Under the front of a ride-on field machine, this ring joins a wheel's spokes to its tyre. Three 22 mm round spokes meet it in the wheel's middle plane, 120 degrees apart, and its centreline radius is 275 mm. The tyre is moulded over its outer half; the tyre's foot is 42 mm wide and its body ends at radius 303 mm, below the lugs. The wheel carries 2.0 kN, doubled over stones, and the load may fall midway between two spokes. It runs in wet soil and fertiliser. Yearly need: 300.

Midway between spokes is the hard case. The straight span there is 2 × 275 × sin 60° = 476 mm, so with fixed ends 4 kN bends the ring with 4,000 × 476 / 8 = 238 N m.

S235 tube of 27 × 4 mm has a section modulus of 1,459 mm³ and sees 163 MPa. A 2 mm wall would see 260 MPa and yield.

Tube is rolled into a hoop and its ends are joined, which needs no die at 300 a year. The round section also gives the rubber a surface without corners to cut it. At 27 mm it leaves 7.5 mm of rubber on each side within the tyre's 42 mm foot, and 14.5 mm over the crown.

The model, in CadQuery:

```python
"""Front rim."""

import cadquery as cq

FRONT_R = 325
RIM_D = 27
RIM_WALL = 4
LUG_H = 22
TYRE_H = 29


def rim_radius(r):
    return r - LUG_H - TYRE_H + 1


def rim(r, wall):
    return (
        cq.Workplane("XZ")
        .moveTo(rim_radius(r), 0)
        .circle(RIM_D / 2)
        .circle(RIM_D / 2 - wall)
        .revolve(360, (0, 0, 0), (0, 1, 0))
    )


result = rim(FRONT_R, RIM_WALL)
```
